Centre section of a small steering servo, between top case and bottom cover. x runs from mid-case toward the lead, z from the servo's bottom.

- Joints: cover at z 2.2, with tongues 0.55 thick and 0.5 high, out to y ±6.85 (27 long) and x −17.05 (6 long); top case at z 17, with a 32.2 × 12.9 opening to locate in. Must pass a 36.5 × 15.5 hole.
- Four 1.4 mm screws pass through on 32.4 × 11.4.
- Motor, x −8.1: front z 16, can 15.5 with 12 mm flats, boss 4 × 0.7, 2 mN·m. Pinion top z 18.05.
- Gear pins: 1.4 mm at x −1.5, 1.2 mm at x −8.8. Gear thrust faces z 18.45 and 20.1, in hollows 6 mm wide. The first gear, 11.4 across from z 17.15, meets the motor pinion; the second gear's underside is at z 19.45.
- Output stem, x 6.6: 3.14 mm, z 19 to its shoulder at 20.9; 26 N.
- Potentiometer below it: 9.6 square, 5 thick, front z 14.4, with a 5 mm bush 1 mm high on it.
- Board top z 3.
- Lead relief: 5.2 × 2.4 above z 2.2.
- 200,000 a year, sometimes damp.

Everything here hangs on axes that must keep their distance in damp air, so I mould it in PBT-GF30, which hardly swells. A 1 mm deck at z 16 to 17 splits it into a motor room and a gear floor, cored from both sides.

The end pin stands 0.7 mm from the motor's axis. A hood therefore bridges the motor pinion, open toward the first gear, and carries that pin's boss. The pins press 1.5 and 2 mm deep into seats 1 % under size. A pedestal with a 3.2 mm bore guides the output stem, and its rim takes the thrust.

The motor's boss centres in the deck, and four crush ribs grip its flats by 0.05 mm against turning. Ribs and two snap hooks hold the potentiometer. The windows above the hooks let the mould form their catches without slides. A lip 0.5 mm high locates the top case, and a notch in the end wall takes the relief.

CAD program (build123d, mm):

```python
"""Middle case."""

import math
from build123d import *

LENGTH = 36
WIDTH = 15
COVER_H, SEAM_H = 2.2, 17  # the two seams
CORNER_R = 0.6
SEAM_BREAK = 0.15
DRAFT = 0.6
SHUT_OFF = 3  # the lean of faces where the mould's halves shut on each other
WALL = 1
SIDE_WALL = 1.2
END_WALL = 1.5
INNER_R = 0.3
PLAY, SNUG = 0.05, 0.02  # a side, between pieces that locate each other, and in sockets
LEAD_IN = 0.15
EAR_T = 1.7
TOP_LENGTH = 35.6
SCREW_PITCH = (32.4, 11.4)
SCREW_HOLE = 1.7
POST_R = 1.7
OUTPUT_X = 6.6
MIDDLE_X = OUTPUT_X - 8.1  # the gears' centre distances
END_X = MIDDLE_X - 7.3
MOTOR_X = MIDDLE_X - 6.6
END_PLAY = 0.1
MIDDLE_PIN_D = 1.4
MIDDLE_PIN_H = 16.4
END_PIN_D = 1.2
END_PIN_H = 18.55
PIN_PRESS = 0.01  # the seats are tight by this share of the pin's diameter
PIN_BOSS_D, MIDDLE_BOSS_H, END_BOSS_H = 3.2, 18.4, 20.05
HOOD_D, HOOD_ROOM_H = 6, 18.2  # bridges the motor pinion, and carries the end pin's boss
GEAR_1_ROOM = 11.8  # kept free over the deck, so that gear 1 drops straight down its pin, and runs clear when it has swollen
STEM_BORE = 3.2
PEDESTAL_D, PEDESTAL_ROOM, PEDESTAL_ROOM_H, PEDESTAL_H = 4.9, 3.4, 18.4, 20.85
RIB_T = 0.8
DECK_H = SEAM_H - WALL  # the deck's underside
LIP_T, LIP_H = 0.8, 0.5
TONGUE_T, TONGUE_H, TONGUE_L, END_TONGUE_L = 0.55, 0.5, 27, 6
CRADLE_H, CRADLE_GAP = 5.5, 6.4  # the curved walls of the motor's pocket
GUIDE_PITCH = 6.4  # ribs that guide the potentiometer and hold the board down
POCKET_PLAY, GRIP = 0.15, 0.05  # a side: round motor and potentiometer, and what the crush ribs give to hold them
GRIP_RIB_D, GRIP_RIB_H, GRIP_RIB_NOSE, MOTOR_RIB_PITCH = 0.6, 11, 1, 7
HOOK_W, HOOK_BARB, HOOK_NOSE, HOOK_WINDOW = 3, 0.35, 1.1, 1.2
MOTOR_D = 15.5
MOTOR_FLATS = 12
MOTOR_BOSS_D = 4
POT_W = 9.6
POT_L = 5
POT_H = 14.4
POT_SEAT_D, POT_SEAT_BORE = 7, 5.2
CATCH_H = POT_H - POT_L - END_PLAY
BOARD_T = 0.8
RELIEF_NECK = (5.2, 2.4)
LOW = (Align.CENTER, Align.CENTER, Align.MIN)
SLOPE = math.tan(math.radians(DRAFT))


def rising(z, x=0):
    """The level plane at height z, facing up."""
    return Plane((x, 0, z), x_dir=(1, 0, 0), z_dir=(0, 0, 1))


def hanging(z, x=0):
    """The level plane at height z, facing down."""
    return Plane((x, 0, z), x_dir=(1, 0, 0), z_dir=(0, 0, -1))


def drafted(plane, outline, depth):
    """The outline drawn out from the plane, narrowing by the mould's draft."""
    with BuildPart() as prism:
        extrude(plane * outline, depth, dir=plane.z_dir)
        draft([f for f in prism.faces() if abs(f.normal_at().Z) < 0.5], plane, DRAFT)
    return prism.part


def room_outline(length, width):
    """The room inside a case piece, with a screw post in each corner."""
    with BuildSketch() as room:
        Rectangle(length, width)
        with GridLocations(SCREW_PITCH[0] + 2 * POST_R, SCREW_PITCH[1] + 2 * POST_R, 2, 2):
            RectangleRounded(4 * POST_R, 4 * POST_R, POST_R, mode=Mode.SUBTRACT)
    return room.sketch


def top_room_outline():
    """The top case's opening, in which the lip locates."""
    return room_outline(TOP_LENGTH - 2 * EAR_T, WIDTH - 2 * WALL - 2 * PLAY)


def middle_case_skin():
    with BuildPart() as skin:
        with BuildSketch(rising(COVER_H)):
            RectangleRounded(LENGTH, WIDTH, CORNER_R)
        extrude(amount=SEAM_H - COVER_H, taper=DRAFT)
        chamfer(skin.edges().group_by(Axis.Z)[-1], SEAM_BREAK)
    return skin.part


def hook_pair(profile):
    """The profile, as (x, z) from the output's axis, on both sides of it. Hooks and windows share their leaning flanks."""
    with BuildPart() as one:
        with BuildSketch(Plane.XZ):
            Polygon(profile, align=None)
        extrude(amount=HOOK_W / 2, both=True)
        draft(one.faces().filter_by(Axis.Y), hanging(CATCH_H), SHUT_OFF)
    with BuildPart() as pair:
        with Locations((OUTPUT_X, 0)), PolarLocations(0, 2):
            add(one.part)
    return pair.part


def deck_holes():
    """What is moulded from the gear side: the windows over the hooks, the pin seats, and the screw holes' upper halves."""
    half, depth = (SEAM_H - COVER_H) / 2, SEAM_H - CATCH_H
    outer = POT_W / 2 + PLAY + depth * SLOPE
    inner = outer - HOOK_WINDOW
    with BuildPart() as holes:
        add(hook_pair([(outer, SEAM_H), (inner, SEAM_H), (inner + depth * math.tan(math.radians(SHUT_OFF)), CATCH_H), (outer - depth * SLOPE, CATCH_H)]))
        for x, d, low, high in ((MIDDLE_X, MIDDLE_PIN_D, MIDDLE_PIN_H, MIDDLE_BOSS_H), (END_X, END_PIN_D, END_PIN_H, END_BOSS_H)):
            seat = d * (1 - PIN_PRESS) / 2
            with Locations((x, 0, low)):
                Cylinder(seat, high - low, align=LOW)
            with Locations((x, 0, high - LEAD_IN)):
                Cone(seat, seat + LEAD_IN, LEAD_IN, align=LOW)
        with Locations((0, 0, SEAM_H - half)), GridLocations(*SCREW_PITCH, 2, 2):
            Cone(SCREW_HOLE / 2 - half * SLOPE, SCREW_HOLE / 2, half, align=LOW)
    return holes.part


def hood_rooms():
    """The rooms under hood and pedestal, which are moulded through the deck."""
    with BuildPart() as rooms:
        with Locations((MOTOR_X, 0, DECK_H)):
            Cylinder(MOTOR_BOSS_D / 2 + SNUG, HOOD_ROOM_H - DECK_H, align=LOW)
        with BuildSketch(rising(POT_H, OUTPUT_X)):
            Circle(POT_SEAT_BORE / 2)
        extrude(amount=DECK_H - POT_H, taper=DRAFT)
        with BuildSketch(rising(DECK_H, OUTPUT_X)):
            Circle(PEDESTAL_ROOM / 2)
        extrude(amount=PEDESTAL_ROOM_H - DECK_H, taper=DRAFT)
    return rooms.part


def grip_rib():
    """A crush rib that hangs from the deck, pointed to lead in."""
    with BuildPart() as rib:
        with Locations((0, 0, GRIP_RIB_H)):
            Cylinder(GRIP_RIB_D / 2, DECK_H - GRIP_RIB_H, align=LOW)
        with Locations((0, 0, GRIP_RIB_H - GRIP_RIB_NOSE)):
            Cone(SNUG, GRIP_RIB_D / 2, GRIP_RIB_NOSE, align=LOW)
    return rib.part


inner_l, inner_w = LENGTH - 2 * END_WALL, WIDTH - 2 * SIDE_WALL
with BuildPart() as case:
    add(middle_case_skin())
    add(drafted(rising(COVER_H), room_outline(inner_l, inner_w), DECK_H - COVER_H), mode=Mode.SUBTRACT)
    fillet([e for e in case.edges().filter_by_position(Axis.Z, DECK_H - 0.01, DECK_H + 0.01) if e.length > 4], INNER_R)
    # the lip that locates the top case
    with BuildSketch(rising(SEAM_H)):
        offset(top_room_outline(), -PLAY, kind=Kind.INTERSECTION)
        offset(top_room_outline(), -PLAY - LIP_T, kind=Kind.INTERSECTION, mode=Mode.SUBTRACT)
    extrude(amount=LIP_H)
    # the hood over the motor pinion, and the end pin's boss on it
    for x, d, low, high in ((MOTOR_X, HOOD_D, SEAM_H, HOOD_ROOM_H + WALL), (END_X, PIN_BOSS_D, HOOD_ROOM_H + WALL, END_BOSS_H)):
        with BuildSketch(rising(low, x)):
            Circle(d / 2)
        extrude(amount=high - low, taper=DRAFT)
    # the pedestal that bears the output's stem, with the potentiometer's seat under it
    with BuildSketch(rising(SEAM_H, OUTPUT_X)):
        Circle(PEDESTAL_D / 2)
    extrude(amount=PEDESTAL_H - SEAM_H, taper=DRAFT)
    with Locations((OUTPUT_X, 0, PEDESTAL_ROOM_H)):
        Cylinder(STEM_BORE / 2, PEDESTAL_H - PEDESTAL_ROOM_H, align=LOW, mode=Mode.SUBTRACT)
    with Locations((OUTPUT_X, 0, PEDESTAL_H - LEAD_IN)):
        Cone(STEM_BORE / 2, STEM_BORE / 2 + LEAD_IN, LEAD_IN, align=LOW, mode=Mode.SUBTRACT)
    with Locations((OUTPUT_X, 0, POT_H)):
        Cylinder(POT_SEAT_D / 2, DECK_H - POT_H, align=LOW)
    add(hood_rooms(), mode=Mode.SUBTRACT)
    # gear 1's room, and the middle pin's boss in it
    with Locations((MIDDLE_X, 0, SEAM_H)):
        Cone(GEAR_1_ROOM / 2, GEAR_1_ROOM / 2 + (PEDESTAL_H - SEAM_H) * SLOPE, PEDESTAL_H - SEAM_H, align=LOW, mode=Mode.SUBTRACT)
        Cone(PIN_BOSS_D / 2, PIN_BOSS_D / 2 - (MIDDLE_BOSS_H - SEAM_H) * SLOPE, MIDDLE_BOSS_H - SEAM_H, align=LOW)
    # the motor's cradle
    with BuildSketch(hanging(DECK_H, MOTOR_X)):
        Circle(MOTOR_D / 2 + POCKET_PLAY + WALL)
        Circle(MOTOR_D / 2 + POCKET_PLAY, mode=Mode.SUBTRACT)
        with GridLocations(0, (CRADLE_GAP + inner_w + WALL) / 2, 1, 2):
            Rectangle(MOTOR_D, (inner_w + WALL - CRADLE_GAP) / 2, align=(Align.MIN, Align.CENTER), mode=Mode.INTERSECT)
    extrude(amount=DECK_H - CRADLE_H, taper=DRAFT)
    # ribs that guide the potentiometer and hold the board down
    rib_l = (inner_w + WALL - POT_W) / 2 - POCKET_PLAY
    with BuildSketch(hanging(DECK_H, OUTPUT_X)):
        with GridLocations(GUIDE_PITCH, inner_w + WALL - rib_l, 2, 2):
            Rectangle(RIB_T + 2 * (DECK_H - COVER_H) * SLOPE, rib_l)
    extrude(amount=DECK_H - COVER_H - BOARD_T - END_PLAY, taper=DRAFT)
    # crush ribs that grip the flats of motor and potentiometer
    for x, pitch, across in ((MOTOR_X, MOTOR_RIB_PITCH, MOTOR_FLATS), (OUTPUT_X, GUIDE_PITCH, POT_W)):
        with Locations((x, 0)), GridLocations(pitch, across - 2 * GRIP + GRIP_RIB_D, 2, 2):
            add(grip_rib())
    # snap hooks for the potentiometer
    inner, tip = POT_W / 2 - HOOK_BARB - (DECK_H - CATCH_H) * SLOPE, CATCH_H - HOOK_NOSE
    outer, lean = inner + HOOK_BARB + RIB_T + 4 * PLAY, (DECK_H - tip) * SLOPE
    add(hook_pair([(outer, DECK_H), (inner, DECK_H), (inner + lean, tip), (outer - lean, tip)]))
    noses = [e for e in case.edges().filter_by(Axis.Y) if abs(e.center().Z - CATCH_H + HOOK_NOSE) < 0.01 and abs(e.center().X - OUTPUT_X) < POT_W / 2]
    chamfer(noses, 2 * HOOK_BARB - 2 * PLAY)
    add(deck_holes(), mode=Mode.SUBTRACT)
    half = (SEAM_H - COVER_H) / 2
    with Locations((0, 0, COVER_H)), GridLocations(*SCREW_PITCH, 2, 2):
        Cone(SCREW_HOLE / 2, SCREW_HOLE / 2 - half * SLOPE, half, align=LOW, mode=Mode.SUBTRACT)
    # rebates for the cover's tongues, and the notch for the strain relief
    with BuildSketch(rising(COVER_H)):
        Rectangle(TONGUE_L + 2 * PLAY, inner_w + 2 * (TONGUE_T + PLAY))
        with Locations((-inner_l / 2, 0)):
            Rectangle(2 * (TONGUE_T + PLAY), END_TONGUE_L + 2 * PLAY)
    extrude(amount=TONGUE_H + PLAY, mode=Mode.SUBTRACT)
    with Locations((LENGTH / 2 - END_WALL / 2, 0, COVER_H)):
        Box(2 * END_WALL, *RELIEF_NECK, align=LOW, mode=Mode.SUBTRACT)

result = case.part
```
